In a caliper brake, a spring leg of 1.8 mm wire pushes an aluminium arm open. This part goes between the two, where wire on metal would scrape at each pull.

- The arm's lug is 5 mm wide along the wire. Its gap is 3.6 mm high, and its root lies 2.1 mm from the wire's centre.
- The wire runs straight for 21 mm before the lug's middle and ends 8 mm after it. The part must go on over that end.
- Push on the lug: up to about 35 N, while the wire slides and tilts slightly.
- It must not wander along the lug, nor drop off the wire when a mechanic unhooks the leg.
- A second, stronger spring setting from the same part is welcome.
- Rain, grit and grease. Quantity: 60,000 a year.

Acetal slides well on both steel and anodised aluminium, needs no care in the wet, and can be injection moulded with all its details.

The body is 3.4 mm thick, to enter the 3.6 mm gap. A rim at each end stands 0.4 mm above and below it; the rims are 5.4 mm apart and straddle the 5 mm lug, so the block cannot wander. The 2 mm bore clears the wire.

The bore lies 2.1 mm from one side and 5.9 mm from the other. The thin side is the normal setting; turned over, the block winds the spring further.

A tongue, 0.8 mm thick, reaches out along the wire. Its nose stands 0.5 mm into the wire's path, so that the wire bends it aside and its rubbing holds an unhooked block on. The bore's 0.2 mm of play lets the block tip on the wire, which takes the wire 0.24 mm away from the nose and leaves a bend of about 0.26 mm. A bore moulded 0.05 mm too wide takes it 0.30 mm away and still leaves 0.20 mm. A nose only 0.3 mm into the path would keep a bend of 0.06 mm, and none in that wider bore. A hollow in the thick side keeps the walls near 1 mm, so they cool evenly.

The model, in CadQuery:

```python
"""Spring block. The bore lies along x, off centre; the thin side bears on the lug, the setting that this spring is sized for."""

import cadquery as cq

WIRE_D = 1.8
BLOCK_L, BLOCK_W, BLOCK_T, RIM_T, RIM_H = 7, 8, 3.4, 0.8, 0.4
BLOCK_BORE, BLOCK_THIN = WIRE_D + 0.2, 2.1  # the bore, and its distance from the thin side
BLOCK_HOLLOW = (-3.4, 3, 1.6)  # place, width, height
TONGUE_L, TONGUE_W, TONGUE_T, TONGUE_PINCH = 5, 1.6, 0.8, 0.5  # rubs the wire, so that an unhooked block stays on


def block_cores():
    """The bore, and a hollow that keeps the block's walls even."""
    bore = cq.Workplane("YZ", origin=(BLOCK_L / 2, 0, 0)).circle(BLOCK_BORE / 2).extrude(-BLOCK_L)
    hollow = (
        cq.Workplane("YZ", origin=(BLOCK_L / 2, BLOCK_HOLLOW[0], 0))
        .slot2D(*BLOCK_HOLLOW[1:])
        .extrude(1 - BLOCK_L, taper=0.7)
        .faces("<X")
        .edges()
        .fillet(0.4)
    )
    return bore.union(hollow)


inside, root, near = BLOCK_L - 2 * RIM_T, -BLOCK_L / 2, BLOCK_BORE / 2 + 0.1
tip, pinch = root - TONGUE_L, WIRE_D / 2 - TONGUE_PINCH

rim = (
    cq.Workplane("YZ", origin=(inside / 2, BLOCK_THIN - (BLOCK_W + RIM_H) / 2, 0))
    .rect(BLOCK_W + RIM_H, BLOCK_T + 2 * RIM_H)
    .extrude(RIM_T)
    .edges("|X")
    .fillet(RIM_H)
)

# the tongue, as moulded: the wire bends it aside
tongue = (
    cq.Workplane("XZ")
    .polyline([(root, near), (tip + 0.8, near), (tip + 0.2, pinch), (tip - 0.2, pinch), (tip - 1, near), (tip - 1, near + TONGUE_T), (root, near + TONGUE_T)])
    .close()
    .extrude(TONGUE_W / 2, both=True)
)

block = (
    cq.Workplane("XY")
    .box(inside, BLOCK_W, BLOCK_T)
    .translate((0, BLOCK_THIN - BLOCK_W / 2, 0))
    .union(rim)
    .union(rim.mirror("YZ"))
    .cut(block_cores())
    .union(tongue)
)

result = block
```
